Two scissor blades are pulled shut by four links, and this piece hangs the links on a piston rod. The datum is the links' common axis, which crosses the rod's axis squarely. The rod's M6 end, 14 mm long, runs from 6 mm below the datum to 8 mm above; turning it sets the blades, after which it must be locked from one side. On each side of the middle, two 0.8 mm links with 3 mm eyes start at 4.05 and 4.90 mm, and the frame allows 8 mm. Keep within 10 mm sideways and 9 mm above. At the bottom of the 10 mm stroke a frame block's top is 0.45 mm below the datum, with a central slot 12 mm wide and 5 mm deep. A jammed blade puts 177 N on one link each side. Yearly need: 2,000.

A cross pin would have to pass through the rod's thread, so each face carries its own stub trunnion, milled in one piece with the yoke. C45 lets me induction-harden just the trunnions and grind them to 2.97 mm in one holding.

The links start at 4.05 mm, so the body is 8 mm wide. That leaves 1 mm of steel beside the M6 thread, with the rod's thread behind it. The outer link bends a trunnion by 177 N × 1.3 mm, or about 90 MPa. A groove beyond the links takes an E-clip, and the trunnion ends at 7.4 mm.

The body reaches 2.5 mm below the axis and 7.5 mm above, for 10 mm of thread. A lug on one side gives an M4 set screw its length, 4.5 mm above the axis and clear of the trunnions. A scoop of 4 mm radius under the lug clears the frame block at the bottom of the stroke.

The part in CadQuery (millimetres):

```python
"""Yoke, lying down: the links' common axis is z, and the rod's axis is y, with +y upward."""

import cadquery as cq

RUN = 0.03
END_PLAY = 0.05  # beside the E-clip in its groove
LEAD = 0.3  # lead-in chamfers and broken edges
ROD_M = 6
YOKE_W, YOKE_STEM, YOKE_LUG, YOKE_FOOT, YOKE_TOP = 8, 4.5, 8, 2.5, 7.5
YOKE_SCOOP_R, YOKE_R, YOKE_SCREW_Y = 4, 0.5, 4.5  # the scoop clears the frame block
LINK_T = 0.8
LINK_PLAY = 0.05  # beside each link
PIN_D = 3
PIN_END = 1
ECLIP_GROOVE = 2.3
ECLIP_T = 0.6
SET_M = 4
INNER_LINK_Y = YOKE_W / 2 + LINK_PLAY  # each link's inner face
OUTER_LINK_Y = INNER_LINK_Y + LINK_T + LINK_PLAY
TRUNNION_GRIP = OUTER_LINK_Y + LINK_T + LINK_PLAY
PIN_GROOVE_W = ECLIP_T + END_PLAY
TRUNNION_END = TRUNNION_GRIP + PIN_GROOVE_W + PIN_END


def groove(d, z, width):
    """An outside groove about z, from z upward, as a ring to cut away."""
    return cq.Workplane("XY", origin=(0, 0, z)).circle(1.5 * d).circle(d / 2).extrude(width)


def yoke_body():
    """Seen along its trunnions, which stand at the origin: a stem for the rod, and a lug for the set screw."""
    scoop = (
        cq.Workplane("XY")
        .center(YOKE_STEM + YOKE_SCOOP_R, -YOKE_FOOT)
        .circle(YOKE_SCOOP_R)
        .extrude(YOKE_W, both=True)
    )
    return (
        cq.Workplane("XY", origin=(-YOKE_STEM, -YOKE_FOOT, 0))
        .box(YOKE_STEM + YOKE_LUG, YOKE_FOOT + YOKE_TOP, YOKE_W, centered=(False, False, True))
        .cut(scoop)
        .edges("|Z")
        .fillet(YOKE_R)
    )


trunnions = (
    cq.Workplane("XY")
    .cylinder(2 * TRUNNION_END, (PIN_D - RUN) / 2)
    .faces("<Z or >Z")
    .chamfer(LEAD)
    .cut(groove(ECLIP_GROOVE, TRUNNION_GRIP, PIN_GROOVE_W))
    .cut(groove(ECLIP_GROOVE, -TRUNNION_GRIP - PIN_GROOVE_W, PIN_GROOVE_W))
)

yoke = (
    yoke_body()
    .union(trunnions)
    .copyWorkplane(cq.Workplane("XZ", origin=(0, -YOKE_FOOT, 0)))
    .cskHole(ROD_M, ROD_M + 2 * LEAD, 90)  # tapped for the rod
    .copyWorkplane(cq.Workplane("YZ", origin=(YOKE_LUG, YOKE_SCREW_Y, 0)))
    .cskHole(SET_M, SET_M + 2 * LEAD, 90, depth=YOKE_LUG)  # tapped for the set screw
)

result = yoke
```
